- Keeps two twist-joined halves of a coolant coupling from being parted while the valve is open.
- Datum: z = 0 at the half's face, +z into the body.
- Slides in a 3 mm hole through a flange 6.5 mm thick, 29.5 mm from the coupling's axis.
- A cam on the valve's lever stands at z = 14 when shut and comes down to z = 11.5 when open.
- Shut: nothing may stand out of the face. Open: the pin must enter a 4 mm hole, 3.5 mm deep, in the other half, whose face is 0.1 mm away.
- Return spring: 3.6 mm inside, 6 mm long as fitted, standing on the flange.
- A wall lies 3.5 mm from the pin's axis behind the flange.
- Must hold against an 8 N m twist by hand; wet at times.
- 1,000 a year.

The cam gives 2.5 mm of stroke, so the pin is 14 mm long: flush with the face when shut, 2.4 mm inside the other half when open.

A twist of 8 N m at 29.5 mm is 271 N across the pin. On 2.95 mm diameter that is 40 MPa in shear. With the load about 1.2 mm from the flange it is 129 MPa in bending, below the 205 MPa yield of stainless 304. The steel also stands the wet.

The head is 5.6 mm across and 1.5 mm thick. It covers the spring, gives the cam a flat to ride on and still clears the wall by 0.7 mm. Its underside at z = 12.5 leaves the spring its 6 mm.

The pin is turned in one chucking and passivated. A 0.2 mm chamfer at the tip helps it into the hole.

CAD program (FreeCAD, mm):

```python
"""Interlock pin."""

import FreeCAD as App
import Part
from FreeCAD import Vector

BALL_Z = 22
LEVER_W = 16
PIN_D = 3
PIN_HEAD = (5.6, 1.5)
PIN_L = BALL_Z - LEVER_W / 2
PIN_OUTSIDE = [(PIN_HEAD[0], PIN_L), (PIN_HEAD[0], PIN_L - PIN_HEAD[1]), (PIN_D - 0.05, PIN_L - PIN_HEAD[1]), (PIN_D - 0.05, 0.2), (PIN_D - 0.45, 0)]


def turned(profile):
    """Revolves a list of (diameter, z) about the z axis."""
    points = [(0, profile[0][1]), *[(d / 2, z) for d, z in profile], (0, profile[-1][1])]
    wire = Part.makePolygon([Vector(r, 0, z) for r, z in points + points[:1]])
    return Part.Face(wire).revolve(Vector(0, 0, 0), Vector(0, 0, 1), 360)


result = turned(PIN_OUTSIDE)
Part.show(result)
```
